This gear pulls a toothed rack down against springs, then lets it go all at once, every turn. Datum: the middle of the gear on its axis. The rack has module 1 teeth at 20 degrees, 8 mm wide, with its pitch line 9.3 mm from the axis. Below the tooth that lets go, the rack's tips are cut back by 0.3 mm. It must travel 36.5 mm, where the springs pull 159 N, and then fly back past the turning gear without touching. A gearmotor at 15 rpm drives it by a 6 mm shaft with a flat 2.5 mm from the centre. Two 6800 bearings, 10 x 19 x 5, carry it in plates whose inner faces are 8 mm to each side. They are fitted to the gear before the motor is there, and need 0.1 mm of end float each. It hops all day at exhibitions. Five a year.

Driving and releasing in one piece means teeth on only part of the rim. I hob a whole 18-tooth wheel and mill eight teeth away; the ten that remain wind the rack. On the bare side the root circle, radius 7.75, passes the rack's tips at 8.3. The last tooth lets go when its own tip has drawn back to that 8.3; the rack's teeth that then fly past it are cut back to 8.6, and clear it by 0.3.

At the end one tooth carries everything: 159 / (8 x 1 x 0.31) = 64 MPa in bending, which is little. The edge is what suffers, as it slips off under full load. So the steel is 42CrMo4 with induction-hardened teeth, and the last tip is rounded to R0.4 on its driving side. The face is 9 mm wide, to cover the rack's 8.

The journals are ground to 10.01 mm, so the inner rings press on against shoulders at 7.9 mm, which leaves the float. An M4 set screw in the bare side bears on the shaft's flat; 4.75 mm of steel there gives it enough thread.

CAD program (build123d, mm):

```python
"""Sector pinion. Ten teeth wind the rack down; the bare side, with the set screw, lets it fly back."""

import math
from build123d import *

BEARING_BORE = 10
BEARING_W = 5
BEARING_JOURNAL = BEARING_BORE + 0.01
SHOULDER_D = 12
LEAD_IN = 0.3
MODULE, PRESSURE_ANGLE, BACKLASH = 1, 20, 0.08
PINION_TEETH = 18
SECTOR_TEETH = 10
SHAFT_D = 6
GEAR_PLATE_Y = 8
SECTOR_W = 9
SECTOR_FILLET = 0.6
SECTOR_FLOAT = 0.1
LAST_TOOTH_R = 0.4
X = Vector(1, 0, 0)
Z = Vector(0, 0, 1)
PITCH_R = MODULE * PINION_TEETH / 2
ROOT_R = PITCH_R - 1.25 * MODULE
BOTTOM = (Align.CENTER, Align.CENTER, Align.MIN)


def at(point, z=Z, x=None):
    """A place: its origin, the way of its z axis and of its x axis."""
    return Location(Plane(Vector(point), x_dir=x, z_dir=z))


def gear_outline(teeth, kept=None):
    """Involute teeth with a gap on +x. With kept, only so many stay, evenly to both sides of +x."""
    pitch = MODULE * teeth / 2
    base, root, tip = pitch * math.cos(math.radians(PRESSURE_ANGLE)), pitch - 1.25 * MODULE, pitch + MODULE
    involute = lambda r: math.tan(a := math.acos(min(1, base / r))) - a
    half = lambda r: (math.pi * MODULE / 2 - BACKLASH) / (2 * pitch) + involute(pitch) - involute(r)
    point = lambda r, a: (r * math.cos(a), r * math.sin(a))
    count = kept or teeth
    angles = [(k + 0.5 - count / 2) * 2 * math.pi / teeth for k in range(count)]
    start = max(base, root)
    with BuildSketch() as outline:
        with BuildLine():
            for a, following in zip(angles, angles[1:] + [angles[0] + 2 * math.pi]):
                for side in (-1, 1):
                    ThreePointArc(*[point(r, a + side * half(r)) for r in (start, (start + tip) / 2, tip)])
                    if start > root:
                        Line(point(root, a + side * half(root)), point(start, a + side * half(start)))
                Line(point(tip, a - half(tip)), point(tip, a + half(tip)))
                ThreePointArc(point(root, a + half(root)), point(root, (a + following) / 2), point(root, following - half(root)))
        make_face()
    return outline.sketch


def sector_profile(spare=0):
    """(radius, z) from a journal's end to the side of the teeth; spare is left on the journal for grinding."""
    journal, shoulder, end = BEARING_JOURNAL / 2 + spare, GEAR_PLATE_Y - SECTOR_FLOAT, GEAR_PLATE_Y + BEARING_W
    return [(journal - LEAD_IN - spare, end), (journal, end - LEAD_IN - spare), (journal, shoulder), (SHOULDER_D / 2, shoulder), (SHOULDER_D / 2, SECTOR_W / 2)]


def sector_outline():
    """The last tooth points along -y; its tip is rounded on the side that drives."""
    with BuildSketch() as outline:
        add(gear_outline(PINION_TEETH, SECTOR_TEETH))
        fillet(outline.vertices().sort_by_distance((MODULE, -PITCH_R - MODULE))[0], LAST_TOOTH_R)
    return outline.sketch


with BuildPart() as pinion:
    with BuildSketch(Plane.XZ) as half:
        Polygon((0, 0), (0, GEAR_PLATE_Y + BEARING_W), *sector_profile(), (ROOT_R - 0.5, SECTOR_W / 2), (ROOT_R - 0.5, 0), align=None)
        fillet(half.vertices().sort_by_distance(sector_profile()[-1])[0], SECTOR_FILLET)
    revolve(axis=Axis.Z)
    mirror(about=Plane.XY)
    extrude(sector_outline(), amount=SECTOR_W / 2, both=True)
    Hole(SHAFT_D / 2)
    with Locations(at((0, 0, 0), -X)):
        Cylinder(4 / 2, PITCH_R, align=BOTTOM, mode=Mode.SUBTRACT)

result = pinion.part
```
